Behind each small bevel gear of a differential, something must keep hardened steel from rubbing on the softer steel case. The gear's back is a flat ring, 28.8 mm outside and 15 mm inside, lying 32 mm from the centre of the differential. The case has a flat at 33.1 mm, which runs into 11 mm corner radii 12.7 mm to either side of the pin. The 13.96 mm pin passes through, and the gear needs about 0.1 mm of end play. Thrust reaches 4.2 kN in an emergency stop, when the gear hardly turns, and about 1 kN in normal driving, with slow movement in curves. Everything runs in oil. With two to a unit, 400 a year are made.

A plain ring of phosphor bronze runs well against hardened steel in oil and wears before the gear or the case does. It is flat, so it is laser cut from 1 mm strip without a punch. The 1.1 mm gap less 0.1 mm of play gives that thickness.

The bore is 14.3 mm, which slips over the pin. The outside is 26 mm. That edge reaches 0.3 mm past the start of the case's corner radii, where they have risen by less than 0.01 mm; a ring as large as the gear's back would rise 0.13 mm and use up the play.

The gear bears on 354 mm², so an emergency stop presses with 4,200 / 354 = 12 MPa, and normal driving with about 3 MPa.

CAD program (build123d, mm):

```python
"""Planet washer. z = 0 is its face toward the gear, 32.1 mm from the centre of the differential."""

import math
from build123d import *

LEAD = 0.5  # lead-in chamfer
THRUST_T = 1
CROSS_PIN_D = 14
VIA = "via"


def outline(corners, plane=Plane.XY):
    """A face through corners (u, v). A third number chamfers the corner, or rounds it if negative; (VIA, u, v) bends a side into an arc."""
    spots = [Vector(*c[1:3]) if c[0] == VIA else Vector(*c[:2]) for c in corners]
    path = []
    for k, corner in enumerate(corners):
        here = spots[k]
        if corner[0] == VIA or len(corner) == 2:
            path.append((here, corner[0] == VIA))
            continue
        back, on = (spots[k - 1] - here).normalized(), (spots[(k + 1) % len(spots)] - here).normalized()
        half, size = math.acos(back.dot(on)) / 2, abs(corner[2])
        leg = size if corner[2] > 0 else size / math.tan(half)
        crest = [] if corner[2] > 0 else [(here + (back + on).normalized() * (size / math.sin(half) - size), True)]
        path += [(here + back * leg, False), *crest, (here + on * leg, False)]
    edges = []
    for k, (start, bent) in enumerate(path):
        (second, arc), (third, _) = path[(k + 1) % len(path)], path[(k + 2) % len(path)]
        if not bent and (second - start).length > 1e-6:
            edges.append(Edge.make_three_point_arc(start, second, third) if arc else Edge.make_line(start, second))
    return plane * Face(Wire(edges))


def profile(*corners):
    """The half section of a round piece: corners (radius, z)."""
    return outline(corners, Plane.XZ)


def ring_profile(bore, outside, z0, z1, edge=LEAD):
    more = (edge,) if edge else ()
    return profile((bore / 2, z0, *more), (outside / 2, z0, *more), (outside / 2, z1, *more), (bore / 2, z1, *more))


bore_d = CROSS_PIN_D + 0.3
outside = 26
length = THRUST_T
edge = 0

with BuildPart() as ring:
    revolve(ring_profile(bore_d, outside, 0, length, edge), Axis.Z)

result = ring.part
```
